- Half of the black housing round the first bone of a robot thumb. It hides the drive and takes the touch of gripped objects, about 10 N anywhere.
- Datum: base pivot; z to the middle joint at (0, 56), x to the thumb's back, y outward from the mid-plane, where the other half meets it.
- Inside, an actuator case sweeps x -14 to 13 and z 9 to 46, and its nose reaches z 47.4.
- A side plate's outer face is at y 8.12. It has a free 4 mm hole at (-1.8, 30), and a strap moves behind it at y 6.5.
- Steel shafts, 2.97 mm, at (0, 0) and (-11.8, 49.5) end at y 9.3 and are tapped M2.
- The other half brings 1.4 mm tapping screws at (13.2, 6) and (13, 48.8).
- The next segment turns at the joint with a lobe of 10 mm radius and, on its palm side, a pin's lug that reaches about 10.3 mm from the joint; the base end must stay open for a bracket.
- 1,000 a year; removable for repair.

The shape is a curved shell with bosses inside, needed 1,000 times a year and in black. Injection moulding in PC-ABS gives all of that in one shot, with a wall of 1.2 mm.

Two bosses stand 0.15 mm off the plate's plane and end in screw seats at y 9.3, level with the shaft ends. The M2 screws therefore tighten on steel and don't crush the plastic. A hollow peg enters the plate's 4 mm hole and steadies the long flank along x and z. It has no shoulder, so the curved wall alone takes a push straight in along y. The peg stops at y 6.9, 0.4 mm clear of the strap; a first moulding must show that 10 N on the flank bends it by less. Two bosses along the back have 1.1 mm pilot holes for the tapping screws.

The front corner has no support of its own, so a rib, 1.2 mm thick at its free edge, leads its load to the nearer shaft. The opening round the joint has a 10.6 mm radius and clears the lobe by at least 0.6 mm, and the pin's lug by 0.3 mm when the thumb is closed. Both end openings lean 3°, so that cavity and core can shut on each other without slides. A shallow crease runs along the flank.

CAD program (CadQuery, mm):

```python
"""Inner thumb cover."""

import math
import cadquery as cq

THUMB_MIDDLE_JOINT = (0, 56)
THUMB_SPACER = (-11.8, 49.5)
PIN = 3
SHUT_OFF = 3  # lean of a moulded window's edge, along which cavity and core shut on each other
PLATE_SHEET = 1.52
PLATE_Y = 6.6
COVER_SEAT = 9.3
PLATE_OUT = PLATE_Y + PLATE_SHEET
COVER_PEG = (-1.8, 30)
COVER_CORNER = (-14.7, 51.7)
SEAM_SCREWS, SEAM_SEAT = [(13.2, 6), (13, 48.8)], 4.6  # along the back of the thumb's covers
COVER_CREASE = [(-3.2, 5), (-0.4, 19), (-2.2, 42), (-8, 46.8)]
THUMB_FIRST = [(-6.5, -6, 11.8, 9.9, 3.6, 3.8), (0, -9.2, 14.3, 10.3, 3.2, 3.8), (7, -11.8, 15.2, 10.5, 2.4, 3.6),
               (18, -15.9, 15.3, 10.5, 2.6, 3.4), (31, -16.5, 15.2, 10.6, 2.4, 3.4), (42, -16.1, 14.9, 10.7, 3, 3.6),
               (52, -15, 14.2, 10.7, 4.6, 3.8), (62, -13, 12.8, 10.5, 4.6, 3.8)]
CHEEK_FLAT = 10.5
COVER_WALL = 1.2


def turned(p, angle, about=(0, 0)):
    """p of a link that is bent by angle and has its pivot at about."""
    c, s = math.cos(math.radians(angle)), math.sin(math.radians(angle))
    return about[0] + p[0] * c - p[1] * s, about[1] + p[0] * s + p[1] * c


def heading(a, b):
    return math.degrees(math.atan2(b[1] - a[1], b[0] - a[0]))


def grown(circles, by):
    return [(x, y, r + by) for x, y, r in circles]


def belt(circles, y, grow=0.0):
    """The wire at y of arcs and tangents that run anticlockwise round circles (x, z, r); r < 0 is a hollow."""
    circles = grown(circles, grow)
    following = circles[1:] + circles[:1]
    normals = [heading(a, b) - math.degrees(math.acos((a[2] - b[2]) / math.dist(a[:2], b[:2])))
               for a, b in zip(circles, following)]
    first = circles[0]
    outline = cq.Workplane("XZ", origin=(0, y, 0)).moveTo(*turned((first[2], 0), normals[-1], first))
    for a, b, enter, leave in zip(circles, following, normals[-1:] + normals, normals):
        sweep = (leave - enter) % 360 - (360 if a[2] < 0 else 0)
        outline = (
            outline
            .threePointArc(turned((a[2], 0), enter + sweep / 2, a), turned((a[2], 0), enter + sweep, a))
            .lineTo(*turned((b[2], 0), leave, b))
        )
    return outline.close().val()


def ruled(*rings):
    """A solid with straight sides through rings."""
    return cq.Solid.makeLoft(list(rings), True)


def inset(rows, wall):
    """The rows of the surface that lies a wall's thickness further in."""
    walls, inner = (wall, -wall, -wall), []
    for before, row, after in zip(rows[:1] + rows, rows, rows[1:] + rows[-1:]):
        slopes = [(after[i] - before[i]) / (after[0] - before[0]) for i in (1, 2, 3)]
        inner.append((row[0], *(v + w * math.hypot(1, s) for v, w, s in zip(row[1:4], walls, slopes)), *row[4:]))
    return inner


def evened(rows, count):
    """count rows at even steps, on curves through the given ones that never overshoot."""
    steps = [math.hypot(b[0] - a[0], max(abs(b[i] - a[i]) for i in (1, 2, 3))) for a, b in zip(rows, rows[1:])]
    rates = [[(v - u) / h for u, v in zip(a, b)] for a, b, h in zip(rows, rows[1:], steps)]
    between = [[2 * p * q / (p + q) if p * q > 0 else 0 for p, q in zip(a, b)] for a, b in zip(rates, rates[1:])]
    slopes = [rates[0], *between, rates[-1]]
    for i in range(count):
        s, k = i * sum(steps) / (count - 1), 0
        while k < len(steps) - 1 and s > steps[k]:
            s, k = s - steps[k], k + 1
        t, h = s / steps[k], steps[k]
        yield [(1 - t) ** 2 * ((1 + 2 * t) * a + t * h * p) + t * t * ((3 - 2 * t) * b + (t - 1) * h * q)
               for a, b, p, q in zip(rows[k], rows[k + 1], slopes[k], slopes[k + 1])]


def section(row, count):
    """The closed curve of one row."""
    z, x0, x1, half, palm, back = row
    mid, depth, points = (x0 + x1) / 2, (x1 - x0) / 2, []
    for k in range(count):
        c, s = turned((1, 0), 135 + 360 * k / count)
        n = back if c > 0 else palm
        size = (abs(c) ** n + abs(s) ** n) ** (-1 / n)
        points.append(cq.Vector(mid + depth * c * size, half * s * size, z))
    edge = cq.Edge.makeSpline(points, periodic=True, parameters=list(range(count + 1)))
    return cq.Wire.assembleEdges([edge])


def skin(rows, sections=20, points=32):
    return cq.Solid.makeLoft([section(row, points) for row in evened(rows, sections)])


def post(p, y, d, height, angle=1.0, way=1):
    """A boss or a cored hole of diameter d on the pin at p, that widens by angle from y along way * y."""
    return cq.Solid.makeCone(d / 2, d / 2 + height * math.tan(math.radians(angle)), height,
                             cq.Vector(p[0], y, p[1]), cq.Vector(0, way, 0))


def cover_outside():
    """The thumb cover, solid, with its screw seats and the crease along its flank."""
    line = cq.Wire.makePolygon([cq.Vector(x, z, 0) for x, z in COVER_CREASE]).fillet(12)
    strip = line.offset2D(0.4)[0].moved(cq.Plane.named("XZ").location)
    crease = cq.Solid.extrudeLinear(strip, [], cq.Vector(0, 12, 0)).cut(skin(inset(THUMB_FIRST, 0.3)))
    cover = cq.Workplane(obj=skin(THUMB_FIRST)).intersect(
        cq.Workplane(origin=(-30, 0, -15)).box(60, 20, 90, centered=False)
    )
    for p in ((0, 0), THUMB_SPACER):
        cover = cover.cut(cq.Workplane(obj=post(p, COVER_SEAT, 4.3, 3, 3)))
    return cover.cut(cq.Workplane(obj=crease))


def cover_hollow():
    """What the core takes out of it: the room, and the openings for the bracket and the middle segment."""
    z = THUMB_MIDDLE_JOINT[1]
    front = [(0, z, 10.6), (2.05, z, 10.2), (13, z + 1.2, -0.7), (25, z + 1, 1), (25, 75, 1), (-25, 75, 1),
             (-25, z - 3.2, 1), (-11.3, z - 3.2, -1)]
    rear = [(-25, -12, 1), (25, -12, 1), (25, 15, 1), (5, 4, -8), (0.6, 0, -5.2), (-9.6, 6.2, 1.5), (-25, 3, 1)]
    lean = math.tan(math.radians(SHUT_OFF))
    openings = [ruled(*(belt(edge, y, (CHEEK_FLAT - y) * lean) for y in (-1, 12))) for edge in (front, rear)]
    bosses = [post(p, PLATE_OUT + 0.15, 6.2, 4) for p in ((0, 0), THUMB_SPACER)]
    peg = post(COVER_PEG, PLATE_Y + 0.3, 3.75, 4).cut(post(COVER_PEG, PLATE_Y + 0.3, 1.85, 4, -1))
    # A rib leads the grip's load from the front corner to the spacer
    strut = [(*THUMB_SPACER, 0.6), (*COVER_CORNER, 0.6)]
    rib = ruled(belt(strut, 0), belt(strut, 11, 0.2))
    bosses += [post(p, 0, 3.1, 10) for p in SEAM_SCREWS]
    holes = [post(p, COVER_SEAT + 0.5, PIN + 0.1, COVER_SEAT + 1, 0.5, -1) for p in ((0, 0), THUMB_SPACER)]
    holes += [post(p, SEAM_SEAT + 0.3, 1.1, SEAM_SEAT + 1, 0.5, -1) for p in SEAM_SCREWS]
    room = skin(inset(THUMB_FIRST, COVER_WALL)).cut(*bosses).cut(rib).cut(peg)
    return [room, *openings, *holes]


result = cover_outside()
for hollow in cover_hollow():
    result = result.cut(cq.Workplane(obj=hollow))
```
